This is the cat-shaped head cover of a child's drawing robot, 100,000 a year, and our moulds allow four side-pulls; positions are in mm from the body's axis at the table, x ahead, y left. It closes at z 56 on a shell of radius 55, whose lip of radius 53.8 rises 2 with a 4.2 wide key gap in front, and clears arms sweeping between x −30 and 23 up to z 64.5. It carries 2.2 screws from below at (20.5, ±35.3) and (−39.3, ±20), entering it at z 90, where its bosses stand 2 deep in flared sockets of the chassis, 4.6 wide at the floor; a button board at (17.4, ±21) and (−4.2, ±21), z 106; a card pocket at (−27, ±12), z 107, for 54 wide cards at x −18.7; a 28 speaker at x −49.6, z 73.5; a 26 square button at (6.6, 0) and 10.4 × 8.4 ovals at (6.6, ±22); eyes 20 across at y ±16, z 87.5; and side covers on 2 pegs at x −11.6 and −1.6, z 74.

The cover must hold many parts from inside and show no screws. Moulded ABS does this in one piece, with a 2.3 mm wall.

The mould parts at z 56 and round the arm openings, so these need no side-pull. The four allowed form the face, the speaker grille and the peg holes on each side.

All bosses hang from the crown and draw downward. The four shell-screw bosses are cored almost up to the wall, so that the crown does not sink, and thin ribs tie them to the side. The rear two button-board bosses, at (−4.2, ±21), have holes 11.6 mm deep, which end about 0.5 mm short of the wall: at the front two's 8.6 mm they would stop about 3.5 mm short, and the crown would sink over them. Guides round the buttons leave 0.25 mm a side. The speaker slides up between two grooved rails and wedges there, without screws.

The card's mouth is 58 by 1.8 mm, which gives a child 4 mm of room sideways. The eyes sit in flat seats sunk 1.4 mm at the middle, which locate them for gluing. The grille has 73 small holes. The ears are fins 4.4 mm thick at the root, which thin toward the tip so that they leave the mould.

The part in CadQuery (millimetres):

```python
"""Head dome."""

from math import asin, atan2, cos, degrees, hypot, radians, sin, tan
import cadquery as cq

WALL = 2.3
DRAFT = 0.6
SEAM = 56
DOME = ((55, SEAM), (54.8, 67), (54.5, 77), (53.8, 85.5), (52.7, 90.5), (50.9, 95.5), (46.2, 103.5), (40, 110.3), (32, 116), (22, 120.3), (10, 122.8), (0, 123.4))
LIP_R, LIP_H, LIP_PLAY, LIP_KEY = 53.8, 2, 0.1, 4  # step joint at the seam, and the key that clocks it
SLOT_X, SLOT_Z, SLOT_R = (-37.5, 24), (47, 65), 1.5
FACE_Z, FACE_W, FACE_H, FACE_RISE = 83.5, 79, 49, 0.4
EYE_Y = 16
EYE_Z = 87.5
EYE_D = 20
EYE_SINK = 1
DISC_X = 32
DISC = ((0, -1), (5.3, -1), (5.3, -0.6), (3.9, 0.8), (3, 0.8), (2.2, 1.6), (0, 1.8))
EAR_X, EAR_T, EAR_DRAFT = 7, 4.4, 2
EAR = ((46, 101), (45.7, 113), (44.6, 119.3), (40.5, 122.5), (35, 120.6), (28, 113.5))
CUP_X = -6.6
CUP_PEGS, PEG_D = ((CUP_X - 5, 74), (CUP_X + 5, 74)), 2
GRILLE_Z = 73.5
GRILLE = ((0, 1, 1.3), (2.8, 8, 1.2), (5.5, 16, 1.2), (8.3, 24, 1.2), (11.1, 24, 1.9))  # radius, holes, diameter
BUTTON_X, BUTTON_Y, BUTTON_PLAY, BUTTON_WALL = 6.6, 22, 0.25, 1.2
BIG_W = 26
BIG_R = 9.5
SMALL_L = 10.4
SMALL_W = 8.4
BUTTON_Z, BUTTON_FREE = 113.5, 0.4  # top of a button's flange, and its free lift, so that no switch is held down
GUIDE_Z = BUTTON_Z + BUTTON_FREE
CARD_X = -18.7
MOUTH_W, MOUTH_T = 58, 1.8
POCKET_Z = (97.8, 109.5)
POCKET_TAB_Z, POCKET_TAB_T = 107, 2
SPEAKER_X = -49.6
SCREW_L = 9.5
PILOT = 1.7
PILOT_L = 8.6
BOSS_D = 4.6
WELL_TOP = 90
WELL_RIM = 92
SHELL_SCREWS = ((20.5, 35.3), (-39.3, 20))
POCKET_SCREWS = ((-27, 12),)
BOARD_T = 1.6
KEYS_Z = 104.4
KEYS_SCREWS = ((17.4, 21), (-4.2, 21))
SPEAKER_D = 28
SPEAKER_GASKET = 0.6
SPEAKER_SHEET = 0.5
SIDES = (1, -1)  # left, right


def pairs(spots):
    """Each spot and its mirror image across the robot's middle."""
    return [(x, side * y) for x, y in spots for side in SIDES]


def lean(height, draft=DRAFT):
    return abs(height) * tan(radians(draft))


BUTTONS = [(BUTTON_X, 0), *pairs([(BUTTON_X, BUTTON_Y)])]


def posts(spots, d, start, end, draft=DRAFT, plane="XY"):
    """Round posts or holes square to a plane, d across at start; they narrow toward end by the draft."""
    height, foot, way = abs(end - start), cq.Vector(0, 0, start), cq.Vector(0, 0, 1 if end > start else -1)
    if draft:
        post = cq.Solid.makeCone(d / 2, d / 2 - lean(height, draft), height, foot, way)
    else:
        post = cq.Solid.makeCylinder(d / 2, height, foot, way)
    return cq.Workplane(plane).pushPoints(spots).eachpoint(lambda spot: post.moved(spot), True)


def pilots(spots, start, d=PILOT, depth=PILOT_L):
    """Drafted holes for tapping screws, d across where the thread grips."""
    return posts(spots, d + 2 * lean(depth / 2), start, start + depth)


def rib(xs, ys, start, end, draft=DRAFT, plane="XY"):
    """A rectangular rib or pocket, xs by ys at start; it narrows toward end by the draft."""
    long, wide, less, way = abs(xs[1] - xs[0]), abs(ys[1] - ys[0]), lean(end - start, draft), 1 if end > start else -1
    return (
        cq.Workplane(plane)
        .transformed(rotate=(90 * way, 0, 0), offset=(sum(xs) / 2, sum(ys) / 2, (start + end) / 2))
        .wedge(long, abs(end - start), wide, less, less, long - less, wide - less)
    )


def turned(points, place):
    """A profile of (radius, height) corners, turned about the z axis of a place."""
    solid = cq.Workplane("YZ").polyline(points).close().revolve(360, (0, 0, 0), (0, 1, 0))
    return cq.Workplane(obj=solid.val().moved(place))


MERIDIAN = cq.Edge.makeSpline([cq.Vector(r, z, 0) for r, z in DOME], [cq.Vector(-0.016, 1, 0), cq.Vector(-1, 0, 0)])


def skin(inset=0.0, past=0.0):
    """The solid dome, smaller by inset all round, and carried on so far past the seam."""
    points = []
    for k in range(21):
        spot, way = MERIDIAN.positionAt(k / 20), MERIDIAN.tangentAt(k / 20)
        points.append((spot.x - way.y * inset, spot.y + way.x * inset))
    first, last = (DOME[0][0] - inset, SEAM), (0, points[-1][1])
    ends = [(way.x, way.y) for way in (MERIDIAN.tangentAt(0), MERIDIAN.tangentAt(1))]
    return (
        cq.Workplane("YZ")
        .spline([first, *points[1:-1], last], tangents=ends)
        .lineTo(0, SEAM - past)
        .lineTo(first[0], SEAM - past)
        .close()
        .revolve(360, (0, 0, 0), (0, 1, 0))
    )


def on_dome(y, x=None, z=None):
    """A place on the dome's outside, given by y and either x or z; its z axis is the outward normal."""
    if x is None:
        miss = lambda t: abs(MERIDIAN.positionAt(t).y - z)
    else:
        miss = lambda t: abs(MERIDIAN.positionAt(t).x - hypot(x, y))
    t = min((k / 1000 for k in range(1001)), key=miss)
    spot, way = MERIDIAN.positionAt(t), MERIDIAN.tangentAt(t)
    turn = cq.Location((0, 0, 0), (0, 0, 1), degrees(asin(y / spot.x)))
    return turn * cq.Location((spot.x, 0, spot.y), (0, 1, 0), degrees(atan2(way.y, -way.x)))


EYE_PLACES = [on_dome(side * EYE_Y, z=EYE_Z) * cq.Location((0, 0, -EYE_SINK)) for side in SIDES]


def arm_slots():
    """The openings for the arms, widest at the seam."""
    (back, front), (low, high) = SLOT_X, SLOT_Z
    less = lean(high - SEAM, 1)
    return (
        cq.Workplane("XZ")
        .polyline([(back, SEAM), (back + less, low), (front - less, low), (front, SEAM), (front - less, high), (back + less, high)])
        .close()
        .extrude(100, both=True)
        .edges("|Y and (>Z or <Z)")
        .fillet(SLOT_R)
    )


def lip_key():
    """The key that stands in the front of the seam; its flanks lead it in."""
    half, top = LIP_KEY / 2, SEAM + LIP_H + 0.3
    return (
        cq.Workplane("YZ", origin=(LIP_R - WALL, 0, 0))
        .polyline([(-half, SEAM), (half, SEAM), (half + 0.8, top), (-half - 0.8, top)])
        .close()
        .extrude(2 * WALL)
    )


def button_outline(big, grow=0.0):
    """A button's plan at the foot of its guide, larger by grow all round."""
    if big:
        return cq.Sketch().rect(BIG_W + 2 * grow, BIG_W + 2 * grow).vertices().fillet(BIG_R + grow)
    return cq.Sketch().ellipse(SMALL_L / 2 + grow, SMALL_W / 2 + grow)


def button_prism(big, start, end, grow, draft=DRAFT, at=(0, 0)):
    foot, head = button_outline(big, grow), button_outline(big, grow - lean(end - start, draft))
    return (
        cq.Workplane("XY", origin=(at[0], at[1], start))
        .placeSketch(foot, head.moved(cq.Location((0, 0, end - start))))
        .loft(ruled=True)
    )


def ear():
    """The left ear: a fin that thins toward its tip, with a rounded edge."""
    root = EAR[0][1]
    return (
        cq.Workplane("YZ", origin=(EAR_X, 0, 0))
        .spline(EAR, tangents=[(-0.02, 1), (-0.6, -0.8)])
        .lineTo(EAR[-1][0], root)
        .close()
        .extrude(EAR_T, both=True)
        .intersect(rib((EAR_X - EAR_T / 2, EAR_X + EAR_T / 2), (20, 60), root, root + 25, EAR_DRAFT))
        .edges()
        .filter(lambda e: e.Length() > 30)  # the two long curved edges
        .fillet(1.2)
        .cut(skin(WALL / 2))
    )


def dome_fittings():
    """Bosses, ribs and guides that hang inside the dome."""
    top, rim = DOME[-1][1], SPEAKER_D / 2
    inside = cq.Workplane().union(posts(pairs(SHELL_SCREWS), BOSS_D - 0.2, WELL_TOP, top, -0.5))
    for x, y in pairs(SHELL_SCREWS):  # ties to the wall
        plane = cq.Plane.XY().rotated((0, 0, degrees(atan2(y, x))))
        inside = inside.union(rib((hypot(x, y), 56), (-0.5, 0.5), WELL_RIM + 1, top, -0.5, plane))
    inside = inside.union(posts(pairs(KEYS_SCREWS), BOSS_D, KEYS_Z + BOARD_T, top, -DRAFT))
    inside = inside.union(posts(pairs(POCKET_SCREWS), BOSS_D, POCKET_TAB_Z, top, -DRAFT))
    for k, spot in enumerate(BUTTONS):
        inside = inside.union(button_prism(k == 0, GUIDE_Z, top, BUTTON_PLAY + BUTTON_WALL, -DRAFT, spot))
    for side in SIDES:  # rails; the speaker slides up their grooves and wedges
        inside = inside.union(rib((-56, SPEAKER_X + 2.4), (side * (rim - 1.3), side * (rim + 1.4)), GRILLE_Z - 8, top, -0.5))
    inside = inside.intersect(skin(WALL / 2))
    slack = lean(12, 0.5)
    groove = (
        cq.Workplane("YZ", origin=(SPEAKER_X - 1, 0, GRILLE_Z))
        .circle(rim + 0.05)
        .extrude(4)
        .polyline([(-rim - 0.2, -10), (rim + 0.2, -10), (rim + 0.04, 0), (-rim - 0.04, 0)])
        .close()
        .extrude(4)
        .intersect(rib((SPEAKER_X - slack + 0.02, SPEAKER_X + SPEAKER_GASKET + SPEAKER_SHEET + slack - 0.02), (-20, 20), GRILLE_Z - 10, GRILLE_Z + 15, 0.5))
    )
    return inside.cut(groove)


top = DOME[-1][1]
left_ear = ear()
dome = (
    cq.Workplane("YZ", origin=(20, 0, FACE_Z))  # the face, a raised oval
    .ellipse(FACE_W / 2, FACE_H / 2)
    .extrude(40)
    .intersect(skin(-FACE_RISE))
    .union(skin())
    .union(left_ear)
    .union(left_ear.mirror("XZ"))
    .union(turned(DISC, on_dome(0, x=DISC_X)))
    .cut(skin(WALL, 1))
)
# the rebate, which leaves its key standing
dome = dome.cut(posts([(0, 0)], 2 * LIP_R + LIP_PLAY, SEAM, SEAM + LIP_H + 0.2, 0).cut(lip_key()))
dome = dome.cut(arm_slots()).union(dome_fittings())
for place in EYE_PLACES:
    dome = dome.cut(turned([(0, 0), (EYE_D / 2 + 0.05, 0), (EYE_D / 2 + 1.5, 2.5), (0, 2.5)], place))
for k, spot in enumerate(BUTTONS):
    dome = dome.cut(button_prism(k == 0, GUIDE_Z, top + 2, BUTTON_PLAY, at=spot))
dome = dome.cut(rib((CARD_X - MOUTH_T / 2, CARD_X + MOUTH_T / 2), (-MOUTH_W / 2, MOUTH_W / 2), POCKET_Z[1], top, -DRAFT))
for radius, count, d in GRILLE:
    ring = [(radius * cos(radians(360 * k / count)), GRILLE_Z + radius * sin(radians(360 * k / count))) for k in range(count)]
    dome = dome.cut(posts(ring, d + 0.1, -56, SPEAKER_X - 0.5, 1, "YZ"))
for side in SIDES:
    dome = dome.cut(posts(CUP_PEGS, PEG_D + 0.1, side * 49, side * 56, 0, "XZ"))
for x, y in SHELL_SCREWS:  # cored right up to the wall, so that the crown does not sink
    ceiling = (on_dome(y, x=x) * cq.Location((0, 0, -WALL))).toTuple()[0][2]
    dome = dome.cut(pilots(pairs([(x, y)]), WELL_TOP, PILOT - 0.06, ceiling - WELL_TOP - 1.5))
dome = dome.cut(pilots(pairs(KEYS_SCREWS[:1]), KEYS_Z + BOARD_T))
dome = dome.cut(pilots(pairs(KEYS_SCREWS[1:]), KEYS_Z + BOARD_T, PILOT - 0.03, PILOT_L + 3))  # deeper, as the crown is higher here and would sink over a solid boss
dome = dome.cut(pilots(pairs(POCKET_SCREWS), POCKET_TAB_Z, depth=SCREW_L - POCKET_TAB_T + 0.7))

result = dome
```
